A drone's folding arm is a channel open below, and this part closes it. Two go on each craft, so 120,000 a year. Origin on the hinge axis at the arm's underside; x toward the motor, z up.

The channel is 12.4 mm wide at the underside with a round end at the hinge. It ends at a round motor pod, 25.5 mm in diameter and centred at x = 99.5. The arm turns on a fixed 9 mm steel journal. Three notches run along the journal, and in one of them the ball holds the open arm against its stop. On the side away from the motor they leave a land 3.7 mm wide. Its upper bearing is centred at z = 7.8, and your part must be the lower one. Rotor thrust of 3.1 N acts upward at the pod.

A 4 mm ball and a 3.8 mm coil spring lie along the arm at z = 4.5, from the journal to x = 20.3. They must not drop or buckle downward. The spring pushes the arm toward the motor with about 25 N. Screw posts inside end at z = 2.7, at x = 25 and 68. The arm's inner ribs and the sleeve round its wires come down to z = 1.35. Nothing may stick out below; at the hinge a fixed seat lies only 0.08 mm under the arm. Expect grit and knocks.

Thrust turns the hinge into a couple, and the spring adds to it: (3.1 × 99.5 + 25 × 3.3) / 7.15 = 55 N on this part's bearing. A 9.1 mm hole through the 1.3 mm plate takes it on the journal's land at 55 / (3.7 × 1.3) = 11 MPa. The strips beside the hole, each 1.5 mm wide, are pulled at 55 / (2 × 1.5 × 1.3) = 14 MPa. Moulded PC-ABS yields near 50 MPa, so it carries both. The material also stands knocks.

The plate is 12.1 mm wide, 0.15 mm clear of each channel wall. It ends in an arc with the same gap round the pod.

Two screws hold it. Their heads are 1.4 mm high and sit in counterbores 1.5 mm deep, so nothing stands below the arm. The plate is thinner than that, so a cup rises round each screw to z = 2.7 and meets the post there.

A rib 1.2 mm wide runs from beside the journal to x = 19.9, with its top at z = 2.4. That is 0.1 mm under the ball and 0.2 mm under the spring. They can't drop, yet they move freely.

The part in CadQuery (millimetres):

```python
"""Rear arm cover."""

import math
import cadquery as cq

REAR_ARM_L = 99.5
RIB = 1.2
RIB_DRAFT = 0.7
CLEAR_D = 2.1
SINK_D = 3.7
CUP_D = 6.2
CAM_D = 9
CAM_PLAY = 0.1
NOTCH_R, NOTCH_W, NOTCH_ANGLE = 3, 1.8, 45
OVERTRAVEL = 5  # degrees that a notch lies beyond its stop, so that the ball stays on the flank and presses the arm onto the stop
BALL_D = 4
BALL_X = (BALL_D / 2 + NOTCH_R * math.cos(math.radians(NOTCH_ANGLE)) - NOTCH_W / 2 * math.sin(math.radians(NOTCH_ANGLE))) / math.cos(math.radians(NOTCH_ANGLE + OVERTRAVEL))
SPRING_D = 3.8
SPRING_WIRE = 0.7
SPRING_FITTED = 13.3
SPRING_X = BALL_X + math.sqrt((BALL_D / 2) ** 2 - (SPRING_D / 2 - SPRING_WIRE) ** 2)
ARM_W, ARM_H, ARM_WALL, ARM_DRAFT = 15, 9, 1.3, 1.5
COVER_SCREWS = [(25, 0), (68, 0)]
COVER_SEAT = 1.5
COVER_PLAY = 0.15
HEEL_Z = ARM_H / 2 + BALL_D / 2 + 0.1
POD_D = 25.5
CAP_WALL = 1.2


def lean(height, degrees):
    return height * math.tan(math.radians(degrees))


def make_rear_arm_cover():
    """Closes the channel from below and is the lower bearing of the hinge."""
    root = ARM_W / 2 - (ARM_WALL + COVER_PLAY)
    top = COVER_SEAT + CAP_WALL
    outline = (
        cq.Sketch()
        .push([((REAR_ARM_L - root) / 2, 0)])
        .rect(REAR_ARM_L + root, 2 * root)
        .reset()
        .vertices("<X")
        .fillet(root - 0.3)
    )
    cover = cq.Workplane("XY").placeSketch(outline).extrude(ARM_WALL, taper=ARM_DRAFT)
    pod = cq.Workplane("XY", origin=(REAR_ARM_L, 0, -1)).circle(POD_D / 2 + COVER_PLAY).extrude(3)
    cups = (
        cq.Workplane("XY", origin=(0, 0, ARM_WALL))
        .pushPoints(COVER_SCREWS)
        .circle(CUP_D / 2)
        .extrude(top - ARM_WALL, taper=3)
    )
    x0, x1 = CAM_D / 2 + 0.4, SPRING_X + SPRING_FITTED - 0.4
    rib = (
        cq.Workplane("XY", origin=((x0 + x1) / 2, 0, ARM_WALL))
        .rect(x1 - x0, RIB)
        .extrude(ARM_H - HEEL_Z - ARM_WALL, taper=RIB_DRAFT)
    )
    cam = cq.Workplane("XY").circle((CAM_D + CAM_PLAY) / 2).extrude(ARM_WALL)
    sinks = (
        cq.Workplane("XY")
        .pushPoints(COVER_SCREWS)
        .circle(SINK_D / 2 + lean(COVER_SEAT, 1))
        .extrude(COVER_SEAT, taper=1)
    )
    holes = cq.Workplane("XY").pushPoints(COVER_SCREWS).circle(CLEAR_D / 2).extrude(top)
    return cover.cut(pod).union(cups).union(rib).cut(cam).cut(sinks).cut(holes)


result = make_rear_arm_cover()
```
